A camera head is turned by a spur gear pair of module 1.25 with 72 and 18 teeth, and this part sets their spacing. Measured from the turning axis, a bearing housing above offers a 45.96 mm pilot, 2.5 mm long, and four M4 threads on a 54 mm circle at 45 degrees. The gear motor also sits above, with a 13 mm boss 2 mm high on the pinion's axis and M4 threads 35 mm to one side and 13 mm to the other, 15 mm before and behind. A gear cover hangs below on three M4 screws, at 47 mm either side and 27 mm toward the motor, and 56 mm the other way. Fixed webs leave 112 mm of width. The middle of the gears' teeth lies 12 mm below the plate. Peak torque on the large gear is 14 N m; 20 a year.

The gears want centres of 1.25 x (72 + 18) / 2 = 56.25 mm, so both locating bores belong in one piece. A 3 mm plate of 5052 is thick enough to take the 2.5 mm pilot and the 2 mm boss without either standing out toward the gears.

The laser cuts the outline and screw holes. The bores, 46 and 13.05 mm, are finished in one milling set-up, because their spacing sets how the teeth mesh. Play at pilot and boss can shift the centres by about 0.045 mm, which changes the backlash by only 0.03 mm.

At 14 N m the teeth push sideways with 14 / 0.045 = 311 N. They do so 12 + 1.5 = 13.5 mm below the middle of the plate, so besides the push in its plane, where it is stiff, the plate takes a twist of 311 x 13.5 = 4200 N mm. Even if only the 48 mm between the motor's screws carry it, that is 4200 / (48 x 3² / 3) = 29 N/mm² in shear, and 5052-H32 bears about 90.

The plate is 110 mm wide, 1 mm inside each web, and narrows to a tongue at the far cover screw. The three cover holes are 5.4 mm, for pressed-in M4 nuts.

CAD program (OpenSCAD, mm):

```openscad
// Pan motor plate. Its two bores, for the housing's pilot and the motor's boss, set the gears' centres.

$fn = 96;

CLEAR_M4 = 4.5;
CLINCH_HOLE_M4 = 5.4;
MOTOR_PLATE_PCD = 54;
PAN_PILOT = 46;
MOTOR_PLATE_T = 3;
MODULE = 1.25;
GEAR_TEETH = 72;
PINION_TEETH = 18;
MOTOR_BOSS = 13;
GEAR_CENTRES = MODULE * (GEAR_TEETH + PINION_TEETH) / 2;
WORM_SCREWS = [for (x = [-35, 13], y = [-15, 15]) [x, y]];
GEAR_COVER_SCREWS = [[-47, 27], [47, 27], [0, -56]];

function polar(d, count, start = 45) =
    [for (k = [0 : count - 1]) let (a = start + 360 * k / count) d / 2 * [cos(a), sin(a)]];

function xy(p) = [p[0], p[1]];
function unit(v) = v / norm(v);

// The centre of the round in the corner at p, between its neighbours.
function round_centre(before, p, after, r) =
    let (
        u = unit(before - p),
        v = unit(after - p),
        half = acos(u * v) / 2
    )
    p + unit(u + v) * r / sin(half);

// A convex face through corners [x, y, radius].
module outline(points) {
    n = len(points);
    hull()
        for (i = [0 : n - 1])
            translate(round_centre(xy(points[(i + n - 1) % n]), xy(points[i]),
                                   xy(points[(i + 1) % n]), points[i][2]))
                circle(r = points[i][2]);
}

module holes(places, d) {
    for (p = places)
        translate(p)
            circle(d = d);
}

PAN_MOTOR_SCREWS = [for (p = WORM_SCREWS) [p[0], GEAR_CENTRES - p[1]]];

module plate() {
    linear_extrude(height = MOTOR_PLATE_T)
        difference() {
            outline([
                [-14, -64, 8],
                [14, -64, 8],
                [55, -24, 20],
                [55, GEAR_CENTRES + 22, 8],
                [-55, GEAR_CENTRES + 22, 8],
                [-55, -24, 20]
            ]);
            circle(d = PAN_PILOT);
            translate([0, GEAR_CENTRES])
                circle(r = MOTOR_BOSS / 2 + 0.025);
            holes(concat(polar(MOTOR_PLATE_PCD, 4), PAN_MOTOR_SCREWS), CLEAR_M4);
            holes(GEAR_COVER_SCREWS, CLINCH_HOLE_M4);
        }
}

plate();
```
